- Lays a red preview beam onto an invisible 10 mm marking beam inside a tube, ahead of the scanning mirrors.
- Datum: the mouth of a reamed 22 mm seat in the underside of a round tube, 44 mm outside and 30 mm inside; depth counts into the tube, from its lowest line.
- The marking beam crosses the seat's axis at right angles, 22 mm deep. The tube's far wall is 37 mm deep.
- Combiner glass: 20 mm across, 1 thick; it passes the marking beam and reflects red at 45 degrees. The beam meets it before this part.
- Red lamp: 6 mm across, 10 long, with two 1 mm leads that must get out.
- A set screw presses from the mirrors' side, 3 mm deep.
- Stray ultraviolet light mustn't be reflected; no dust may enter by the seat.
- No load but handling. 300 a year.

Lamp and glass must keep their angle to each other, so one turned piece holds both. Its stem is 21.97 mm across, 0.03 under the seat, and can be turned to aim the red beam before the set screw locks it. A 28 mm domed head stops it at the mouth, but doesn't close the seat: its flat underside meets the round tube only along the lowest line, and stands 3 mm off it beside the stem and 5 mm at the rim. The 0.03 mm fit alone lets fine dust through. So once the set screw is tight, the gap under the rim, up to 5 mm high, is filled all round with a low-outgassing sealant. The underside stays flat, because one shaped to the tube would keep the stem from turning. To aim the red beam again, the sealant has to be cut out and laid anew.

The stem is 31 mm long and cut off at 45 degrees through the beam's axis. The glass is glued to this slope. A 12 mm cross bore passes the marking beam; on the slope it opens to 12 x 17 mm, so the 20 mm glass still has 1.5 mm of seat at the narrowest place.

The lamp is glued into a 6.1 mm bore down the stem, its front 8 mm from the beam's axis and so outside the passage. Its leads leave by a 2.2 mm side hole in the head, and are potted there to keep dust out. 6061 is easy to turn and mill, and black anodising cuts stray reflections.

The part in CadQuery (millimetres):

```python
"""Combiner holder, drawn upside down: the seat's mouth is at z = 0, and -z leads into the tube.

The preview lamp shines along -z onto the glass, and from there along +y to the mirrors.
"""

import math

import cadquery as cq

NECK_D = 44
APERTURE = 12
DOME_D = 28
DOME_H = 11
DOME_RIM = 4
STEM_D = 21.97
STEM_L = 31
LAMP_SEAT = 6.1
WIRE_HOLE = 2.2

# the dome's arc is level at the top and ends at the rim
cap_h = DOME_H - DOME_RIM
dome_r = ((DOME_D / 2) ** 2 + cap_h**2) / (2 * cap_h)
half_angle = math.asin(DOME_D / 2 / dome_r) / 2
arc_mid = (dome_r * math.sin(half_angle), DOME_H - dome_r + dome_r * math.cos(half_angle))


def combiner_block():
    holder = (
        cq.Workplane("XZ")
        .moveTo(0, DOME_H)
        .lineTo(0, -STEM_L)
        .lineTo(STEM_D / 2, -STEM_L)
        .lineTo(STEM_D / 2, 0)
        .lineTo(DOME_D / 2, 0)  # flat, so that it can turn; the gap to the tube is filled with sealant after aiming
        .lineTo(DOME_D / 2, DOME_RIM)
        .threePointArc(arc_mid, (0, DOME_H))
        .close()
        .revolve(360, (0, 0), (0, 1))
    )
    aperture = (
        cq.Workplane("XZ", origin=(0, STEM_D / 2, -NECK_D / 2))
        .circle(APERTURE / 2)
        .extrude(STEM_D)
    )
    lamp_seat = (
        cq.Workplane("XY", origin=(0, 0, -STEM_L))
        .circle(LAMP_SEAT / 2)
        .extrude(STEM_L + DOME_RIM)
    )
    wire_hole = (
        cq.Workplane("YZ", origin=(0, 0, DOME_RIM / 2))
        .circle(WIRE_HOLE / 2)
        .extrude(DOME_D / 2)
    )
    return holder.cut(aperture).cut(lamp_seat).cut(wire_hole)


SLANT = cq.Plane(origin=(0, 0, -NECK_D / 2), xDir=(1, 0, 0), normal=(0, -1, -1))

below_slant = cq.Workplane(SLANT).rect(2 * STEM_L, 2 * STEM_L).extrude(STEM_L)

result = combiner_block().cut(below_slant)
```
